- Carries a servo and the rear bearing of a hollow shaft in a robot's elbow. A short belt joins the two behind the plate.
- Datum: the shaft's axis on the housing's rear face; x toward the motor, y down; mm.
- Housing outline: arcs of radius 74 round the axis and 66 round x 41, with their tangents. M4 threads at (−47.4, ±47.4) and (77, ±47); 5 mm dowels at (−22.9, 63) and (53, −58).
- Bearing: 35 × 47 × 7, free to slide. It is on the shaft before the plate goes on from behind.
- Motor: nominally at x 54.4, pilot 50, four M5 threads on 70. The belt needs ±2 of adjustment.
- Four cables pass at (−38, 22), in a 26 grommet.
- A cap seals on the back. Its M5 screws pass at (−67, 0), (6, ±66) and (100, 0).
- Load: belt pull up to 240 N.
- 400 a year, in a closed, dry room.

The plate must hold a bearing in line with the shaft, so it needs a bored seat and dowels. I make it from 8 mm 6061-T6: outline and wide openings by laser, seats and slots on the mill. The 8 mm covers the bearing's 7 mm width. The bearing enters its seat from the housing's side with only 0.02 mm of play, and would catch on a sharp edge. So the seat has a 0.6 mm lead-in on that side as well as at the back.

One dowel sits in a reamed hole. The other sits in a slot 1 mm longer than the dowel and pointing at the first, so small errors in their distance don't jam the plate.

The motor's pilot opening and its four screw holes are slots with 4 mm of travel along x, for tensioning the belt. Between bearing seat and pilot slot a web of 3.7 mm remains.

The M4 heads are sunk 4.5 mm, so that the cap can seal on a flat back. The outline follows the housing's.

CAD program (CadQuery, mm):

```python
"""J4 motor plate."""

import math
import cadquery as cq

LEAD_IN = 0.6                          # chamfer at the mouth of every seat
SLIDING = 0.02                         # each ball bearing has one ring pressed by this much; the other slides with this play, and floats
DOWEL_TRAVEL = 1                       # a dowel's slot is this much longer than the dowel is thick
CLEARANCE = {4: 4.5, 5: 5.5}
COUNTERBORE = {4: 8}


def polar(r, angle):
    return r * math.cos(math.radians(angle)), r * math.sin(math.radians(angle))


def ring(d, count, start=0):
    return [polar(d / 2, start + 360 * k / count) for k in range(count)]


def egg(r1, r2, span):
    """Two circles, the second further along x by span, joined by their tangents."""
    angle = math.degrees(math.acos((r1 - r2) / span))
    (ax, ay), (bx, by) = polar(r1, angle), polar(r2, angle)
    return (
        cq.Workplane("XY")
        .moveTo(ax, ay)
        .threePointArc((-r1, 0), (ax, -ay))
        .lineTo(span + bx, -by)
        .threePointArc((span + r2, 0), (span + bx, by))
        .close()
    )


SMALL_PILOT = 50
SMALL_MOTOR_SPOTS = ring(70, 4, 45)

REAR_EGG = (74, 66, 41)            # the rear's section: it swells on the far side round the J4 motor
PLATE_T = 8
CAP_SCREWS = [(-67, 0), (6, 66), (6, -66), (100, 0)]
PLATE_SCREWS = [polar(67, 135), polar(67, -135), (77, 47), (77, -47)]
PLATE_SCREW_GRIP = 3.5
PLATE_DOWEL, PLATE_DOWELS = 5, [polar(67, 110), (53, -58)]                       # the first locates the motor plate in a hole, the second clocks it in a slot

SHAFT_BEARING = (35, 47, 7)
J4_CENTRES = 54.4        # a belt of 47 teeth on pulleys of 20 and 30 runs inside the motor's screws, so that a key reaches all four with the belt taut
J4_TRAVEL = 4            # the travel in the slots that slacken and tension it
HAIRPIN_R = 22
HAIRPIN_ANGLE = 150
PLATE_CABLE_HOLE, PLATE_BUSH = polar(2 * HAIRPIN_R, HAIRPIN_ANGLE), 26

# bearing seat, with a lead-in on both sides
plate = (
    egg(*REAR_EGG)
    .extrude(PLATE_T)
    .faces(">Z").workplane(origin=(0, 0, 0))
    .hole(SHAFT_BEARING[1] + SLIDING)
    .edges("%CIRCLE").edges(cq.selectors.RadiusNthSelector(0))
    .chamfer(LEAD_IN)
)

# cable way
plate = (
    plate.faces(">Z").workplane(origin=(0, 0, 0))
    .pushPoints([PLATE_CABLE_HOLE])
    .hole(PLATE_BUSH)
)

# slots for the motor's pilot and its screws
plate = (
    plate.faces(">Z").workplane(origin=(J4_CENTRES, 0, 0))
    .slot2D(SMALL_PILOT + 0.4 + J4_TRAVEL, SMALL_PILOT + 0.4)
    .cutThruAll()
    .faces(">Z").workplane(origin=(J4_CENTRES, 0, 0))
    .pushPoints(SMALL_MOTOR_SPOTS)
    .slot2D(CLEARANCE[5] + J4_TRAVEL, CLEARANCE[5])
    .cutThruAll()
)

# rear cap's screws, and the plate's own
plate = (
    plate.faces(">Z").workplane(origin=(0, 0, 0))
    .pushPoints(CAP_SCREWS)
    .hole(CLEARANCE[5])
    .faces(">Z").workplane(origin=(0, 0, 0))
    .pushPoints(PLATE_SCREWS)
    .cboreHole(CLEARANCE[4], COUNTERBORE[4], PLATE_T - PLATE_SCREW_GRIP)
)

# The slot holds a dowel only across its line to the dowel that locates the piece, so that their distance may stray
(x0, y0), (x1, y1) = PLATE_DOWELS
result = (
    plate.faces(">Z").workplane(origin=(0, 0, 0))
    .pushPoints(PLATE_DOWELS[:1])
    .hole(PLATE_DOWEL)
    .faces(">Z").workplane(origin=(0, 0, 0))
    .pushPoints(PLATE_DOWELS[1:])
    .slot2D(PLATE_DOWEL + DOWEL_TRAVEL, PLATE_DOWEL + SLIDING, math.degrees(math.atan2(y1 - y0, x1 - x0)))
    .cutThruAll()
)
```
